- Roof of a quadcopter's equipment bay. A 3.5 kg battery is strapped on it.
- Datum: aircraft's centre; x aft, y right, mm.
- Stands on M3 posts at (-169, ±23), (±65.5, ±23) and (165, ±19).
- The battery rests on rubber pads near the edges, the main pair centred at x = -3.5, and presses with up to 160 N in a hard climb. Its 20 mm straps pass round the deck.
- Screw ends stand 2 mm below the deck on a 30.5 square at the centre.
- Battery plug at x = 153: body 13.5 × 25.5 below a 20 × 44 flange, M3 screws at y = ±18. Its leads are soldered at both ends, yet the deck must come off for service.
- Two camera plates with tabs 13 × 2 at (-157, ±10.5).
- An action camera may be added at the nose.
- Yearly need: 1,000.

The deck must be light, stiff enough to stay off the screw ends, and removable round a plug that stays soldered. I rout it from 2 mm 6061-T6 sheet and anodise it. Under 160 N I estimate a sag of 0.7 mm of the 2 mm available, to be tested.

The plug sits in a fork 25.9 mm wide and open to the tail, with 0.2 mm of play. Turned a quarter, the plug's 20 mm flange passes the fork, so the deck lifts away with the leads intact. M3 nuts pressed in from below take the plug's screws.

The deck is 68 mm wide at the main pads. Shallow waists, 4 mm deep a side, lie ahead of and behind them and keep the straps from creeping. Square edges there would chafe the straps that hold the battery, so the deck's upper and lower edges are bevelled 0.5 mm before it is anodised. The bevel runs round the whole outline, fork included, and leaves 1 mm of upright edge.

Eight slanted windows and a crossed slot open the sheet. Two 3.2 mm holes at x = -129 take an action camera's mount, and four 3 mm holes behind them take ties. Slots of 14.5 × 2.3 mm locate the camera plates.

CAD program (FreeCAD, mm):

```python
"""Top deck."""

import math

import FreeCAD as App
import Part
from FreeCAD import Vector

PRESS_NUT = {3: (6.3, 1.5, 4.2), 4: (7.9, 2, 5.4)}  # body diameter, body height, shank diameter
CLEAR = {2: 2.2, 3: 3.2, 4: 4.2}  # close clearance holes
TOP_T = 2
TOP_BEVEL = 0.5  # spares the battery straps, which bear on the edges in the waists
STANDOFF_D = 6
STANDOFF_AT = [(-169, 23), (-65.5, 23), (65.5, 23), (165, 19)]
TOP_OUTLINE = [(-173, 17, 10), (-180, 31, 2.5), (-160, 31, 40), (-140, 30, 40), (-83, 30, 12), (-72, 34, 8), (-62, 34, 8), (-54, 30, 8), (-34, 30, 6), (-27, 34, 4), (20, 34, 4), (27, 30, 6), (52, 30, 8), (60, 34, 8), (69, 34, 8), (79, 30, 20), (101, 26.5, 30), (144, 26, 20), (153, 27.5, 20), (171, 26, 5), (172, 17, 3)]
VENTS = [(-59, 1), (0, -1), (79, 1), (122, 1)]  # where each pair of slanted windows starts, and which way it points
VENT_L, VENT_SLANT, VENT_Y, VENT_R = 15.5, 7, (4.5, 15.5), 1.6
CROSS_X, CROSS_L, CROSS_W, CROSS_ANGLE = 38.5, 32, 4, 36
ACTION_CAMERA_AT = (-129, 18)
TIE_HOLES_AT, TIE_HOLE = [(-116, 4), (-104.5, 4)], 3
CAMERA_W = 19
SIDE_T = 2
SIDE_Y = (CAMERA_W + SIDE_T) / 2
TAB_X = -157
TAB_L = 13
TAB_PLAY = 0.15
TAB_SLOT = (TAB_L + 1.5, SIDE_T + 2 * TAB_PLAY)  # its round ends leave the tab's corners the same play
INLET_X = 153
INLET_SCREW_Y = 18
INLET_BODY = (13.5, 25.5, 12)
INLET_PLAY = 0.2
TAIL_X, TAIL_Y = STANDOFF_AT[-1]


def both_sides(points):
    return [(x, side * y) for x, y in points for side in (-1, 1)]


def outline(corners):
    """A face through (x, y, corner radius)."""
    points = [Vector(x, y, 0) for x, y, r in corners]
    arcs = []
    for i, (x, y, r) in enumerate(corners):
        corner = points[i]
        back = (points[i - 1] - corner).normalize()
        ahead = (points[(i + 1) % len(points)] - corner).normalize()
        half_angle = back.getAngle(ahead) / 2
        tangent = r / math.tan(half_angle)
        middle = (back + ahead).normalize() * (r / math.sin(half_angle) - r)
        arcs.append((corner + back * tangent, corner + middle, corner + ahead * tangent))
    edges = []
    for i, arc in enumerate(arcs):
        edges.append(Part.Arc(*arc).toShape())
        edges.append(Part.LineSegment(arc[2], arcs[(i + 1) % len(arcs)][0]).toShape())
    return Part.Face(Part.Wire(edges))


def about_x(half):
    return half + [(x, -y, r) for x, y, r in reversed(half)]


def slot(length, width, x, y, angle=0):
    """A face with round ends, centred on (x, y)."""
    r = width / 2
    h = length / 2 - r
    face = Part.Face(Part.Wire([
        Part.LineSegment(Vector(-h, -r, 0), Vector(h, -r, 0)).toShape(),
        Part.Arc(Vector(h, -r, 0), Vector(h + r, 0, 0), Vector(h, r, 0)).toShape(),
        Part.LineSegment(Vector(h, r, 0), Vector(-h, r, 0)).toShape(),
        Part.Arc(Vector(-h, r, 0), Vector(-h - r, 0, 0), Vector(-h, -r, 0)).toShape(),
    ]))
    face.Placement = App.Placement(Vector(x, y, 0), App.Rotation(Vector(0, 0, 1), angle))
    return face


STANDOFFS = both_sides(STANDOFF_AT)
TAB_SLOTS = both_sides([(TAB_X, SIDE_Y)])
INLET_SCREWS = both_sides([(INLET_X, INLET_SCREW_Y)])

# The battery plug sits in a fork that is open to the tail, so that the deck comes off with the leads left soldered
fork_x, fork_y = INLET_X - INLET_BODY[0] / 2 - INLET_PLAY, INLET_BODY[1] / 2 + INLET_PLAY
deck = outline(about_x([*TOP_OUTLINE, (TAIL_X + STANDOFF_D / 2, fork_y, 3), (fork_x, fork_y, 2)])).extrude(Vector(0, 0, TOP_T))
deck = deck.makeChamfer(TOP_BEVEL, [e for e in deck.Edges if e.BoundBox.ZLength < TOP_T / 2])

windows = []
for x, way in VENTS:
    for side in (-1, 1):
        corners = [(0, VENT_Y[0]), (VENT_L, VENT_Y[0]), (VENT_L + VENT_SLANT, VENT_Y[1]), (VENT_SLANT, VENT_Y[1])]
        windows.append(outline([(x + way * u, side * y, VENT_R) for u, y in corners]))
for side in (-1, 1):
    windows.append(slot(CROSS_L, CROSS_W, CROSS_X, 0, side * CROSS_ANGLE))
for x, y in TAB_SLOTS:
    windows.append(slot(*TAB_SLOT, x, y))
cutters = [face.extrude(Vector(0, 0, TOP_T)) for face in windows]

for places, d in ((STANDOFFS + both_sides([ACTION_CAMERA_AT]), CLEAR[3]), (both_sides(TIE_HOLES_AT), TIE_HOLE), (INLET_SCREWS, PRESS_NUT[3][2])):
    for x, y in places:
        cutters.append(Part.makeCylinder(d / 2, TOP_T, Vector(x, y, 0)))

result = deck.cut(cutters)
Part.show(result)
```
